Heat from a servo motor's winding has to cross a joint between the resin of the stator and the aluminium flange, where tolerances would otherwise leave air. This part fills that joint.

- Gap between the two faces: 0.4 mm nominal.
- Flange face: flat out to 51.1 mm diameter, with a bearing seat in the middle that opens to 36 mm. Four pockets between radii 20.4 and 23.6 mm, parted by 3 mm ribs, give no contact.
- Stator face: flat from 37 to 52 mm diameter. A bearing floats inside the 37 mm and must not be touched.
- Heat to pass: 20 W, with no more than 8 K across the part.
- The faces are drawn together by bolts and stay shut for the motor's life, at up to 120 °C.
- 20,000 a year.

Something soft has to touch both faces whatever the tolerances do. Silicone sheet filled to conduct about 3 W/m K stays soft at 120 °C and, unlike paste, cannot creep into the bearing.

The ring is 0.5 mm thick, so the 0.4 mm gap squeezes it by a fifth. It is 51 mm across, which just stays on the flange's flat face. The 37.5 mm bore keeps it clear of the room in which the bearing floats.

The ring has 938 mm² of face, of which the pockets take about 400. Through the remaining 540 mm² the resistance is 0.0004 / (3 x 0.00054) = 0.25 K/W, so 20 W cost about 5 K.

A flat ring without features is cut from the sheet with a steel-rule die.

The model, in CadQuery:

```python
"""Heat pad."""

import cadquery as cq

HEAT_PAD = (51, 37.5, 0.5)


def ring(d, bore, length):
    return cq.Workplane("XY").circle(d / 2).circle(bore / 2).extrude(length)


result = ring(*HEAT_PAD)
```
